Please design the pressure body that joins two coned stainless tubes end to end in a waterjet line. We need 1,500 a year.

Both ends are alike and coaxial. Measured from each end face, the port is 19.05 mm deep and takes a 1-1/8-12 UNF right-hand gland nut with 11 mm engaged. In its floor is a 60 degree seat, 9.53 mm across at the mouth. The tube's 59 degree cone is 7.14 mm across at the tip, and its bore is 4.78 mm.

Water pulses up to 6,200 bar; cracks from the bore are the known failure. Each nut is tightened to 150 N m and loads its port with up to 54 kN. A 36 mm open spanner with 13 mm jaws holds the body while each nut is tightened. Water that passes a seat must escape, and show which end leaks.

Stay within 70 mm length, 45 mm diameter and 0.5 kg. We can buy in heat treatment, plating and pressure testing.

Pressure settles the material. At 620 MPa even an endless wall sees √3 × 620 = 1,074 MPa at the bore, so I use aged 17-4PH, which yields at 1,000 MPa or more, and have each body pressurised once to 9,300 bar. That leaves the passage skin in compression.

The body is turned from bar, with each thread and its seat cut in one chucking. A 2 mm radius removes the edge between seat and passage and ends at 5.3 mm across, inside the sealing ring.

The barrel is 40 mm across and 62 mm long. Hexagons 35.8 mm across flats and 16 mm long are milled at both ends, leaving 3.6 mm of wall outside the thread. A relief 3.2 mm wide lets the threading tool run out and collects leakage.

From each relief a 2.38 mm weep hole leads outside. Centring it on the port floor keeps its 3 mm mouth 1.5 mm clear of the flats. The last cut is one-sided, so an end mill finishes it.

The model, in build123d:

```python
"""Body. One half along +X, mirrored; the weep holes point to +Z."""

from math import radians, tan
from build123d import *

INCH = 25.4
LENGTH = 62
BARREL_D = 40
HEX_AF = 35.8  # for a 36 spanner, ISO 272
HEX_LENGTH = 16
FACE_D = 35.5
CHAMFER_ANGLE = 30  # from the end face
THREAD_D = 9 / 8 * INCH
MOUTH_D = 29  # countersunk 90 degrees
PORT_DEPTH = 3 / 4 * INCH
RELIEF_D = 29
RELIEF_WIDTH = 3.2  # one and a half pitches
SEAT_D = 3 / 8 * INCH
SEAT_ANGLE = 60  # included
PASSAGE_D = 4.78  # honed; the tube's 0.188 in bore
THROAT_R = 2  # blends each seat into the passage, inside the ring that seals
WEEP_D = 3 / 32 * INCH
WEEP_MOUTH_D = 3
WEEP_DEPTH = 6  # flat-bottomed, just through the wall of the relief
END = LENGTH / 2
FLOOR = END - PORT_DEPTH


def cone_height(diameter, included_angle):
    return diameter / 2 / tan(radians(included_angle / 2))


CHAMFER_LENGTH = (BARREL_D - FACE_D) / 2 * tan(radians(CHAMFER_ANGLE))
THROAT = FLOOR - cone_height(SEAT_D - PASSAGE_D, SEAT_ANGLE)  # where seat and passage meet

end_face = Plane.YZ.offset(END)
port_floor = Plane.YZ.offset(FLOOR)
with BuildPart() as body:
    # Barrel with its end chamfer
    with BuildSketch():
        Polygon((0, 0), (END, 0), (END, FACE_D / 2), (END - CHAMFER_LENGTH, BARREL_D / 2), (0, BARREL_D / 2),
                align=None)
    revolve(axis=Axis.X)

    # Spanner flats; the barrel remains as a land at each corner
    with BuildSketch(end_face):
        Circle(BARREL_D)
        RegularPolygon(HEX_AF / 2, 6, major_radius=False, mode=Mode.SUBTRACT)
    extrude(amount=-HEX_LENGTH, mode=Mode.SUBTRACT)

    # Threaded port
    with Locations(end_face):
        CounterSinkHole(THREAD_D / 2, MOUTH_D / 2, PORT_DEPTH, 90)

    # Thread relief, which also leads a leak to the weep hole
    with BuildSketch(port_floor):
        Circle(RELIEF_D / 2)
    extrude(amount=RELIEF_WIDTH, mode=Mode.SUBTRACT)

    # Cone seat, blended into the passage
    with BuildSketch() as bore:
        Polygon((0, 0), (FLOOR, 0), (FLOOR, SEAT_D / 2), (THROAT, PASSAGE_D / 2), (0, PASSAGE_D / 2), align=None)
        fillet(bore.vertices().sort_by_distance((THROAT, PASSAGE_D / 2, 0))[0], THROAT_R)
    revolve(axis=Axis.X, mode=Mode.SUBTRACT)

    # Weep hole
    with Locations((FLOOR, 0, BARREL_D / 2)):
        CounterSinkHole(WEEP_D / 2, WEEP_MOUTH_D / 2, WEEP_DEPTH, 90)

    mirror(about=Plane.YZ)

result = body.part
```
